When a machine's heavy console is swung open, a stay stops it and pulls at the thin sheet bay beneath. This part leads that pull to the bay's side walls and hinge bar, all of steel.

Positions are x from the machine's left, y from its front, z from the ground. The walls' inner faces are at x 501.5 and 878.5; their rims begin to fold inward at z 915. The back plate's inner face is at y 593.5. The hinge bar ends at y 587.7, covering x 869 to 878.5, z 899 to 915.

Two pins with 19 mm feet stand at y 587.7 and point forward: the stay's at x 735, z 900, the gas strut's at x 600, z 900. The stay pulls with up to 480 N, 48° upward to the right; the strut pushes with 260 N.

An M6 × 10 screw enters from behind at x 551, z 900, by a 13 mm hole in the back plate that lets its 10 mm head through to this part. It must tighten here and reach through a 3 mm tongue that starts at y 586.7. We need 100 yearly.

The pull has to cross 377 mm between two thin walls, with less than 6 mm of depth in front of the back plate. A flat bar on edge suits that: 377 × 30 × 4.76 mm, laser-cut from S235 plate, welded in and coated with the cabinet.

The stay lifts with 480 × sin 48° = 357 N, 233.5 mm from one wall and 143.5 from the other. That bends the bar with 357 × 233.5 × 143.5 / 377 = 32 N m, or 44 MPa on its section of 714 mm³. S235 yields at 235 MPa, which leaves room for the twist from the pins' offset.

The bar is centred on z 900. Its 30 mm leave 5.5 mm above and below each pin's foot for the weld, and cover the hinge bar's end.

The thickness leaves 1 mm to the back plate and gives the M6 thread more than four turns, so no nut is needed. The screw's tip stands out 5.2 mm and passes right through the tongue.

The model, in FreeCAD:

```python
"""Trough beam, drawn lying flat: x is the machine's x, y is its height z, and z points to its front, from the bar's front face at the machine's y 587.7."""

import FreeCAD as App
import Part
from FreeCAD import Vector

Z = Vector(0, 0, 1)
SHEET = 1.52
WIDTH = 880
BAY_X = 500
BEAM_T = 4.76
STAY_GUIDE = (735, 900)
LATCH_AT = (551, 900)


def holes(shape, d, depth, spots, way=Z):
    for spot in spots:
        shape = shape.cut(Part.makeCylinder(d / 2, depth, Vector(*spot), way))
    return shape


def block(x0, x1, y0, y1, z0, z1, r=0):
    box = Part.makeBox(x1 - x0, y1 - y0, z1 - z0, Vector(x0, y0, z0))
    if r:
        upright = [e for e in box.Edges if e.BoundBox.ZLength > (z1 - z0) / 2]
        box = box.makeFillet(r, upright)
    return box


def make_beam(left, z0, z1):
    """Leads the stay's pull, 480 N with a hand on the open console, from its pin to the hinge bar"""
    return block(left + SHEET, WIDTH - SHEET, z0, z1, -BEAM_T, 0, 1)


piece = make_beam(BAY_X, STAY_GUIDE[1] - 15, STAY_GUIDE[1] + 15)
piece = holes(piece, 6, BEAM_T, [LATCH_AT], -Z)  # M6

result = piece
Part.show(result)
```
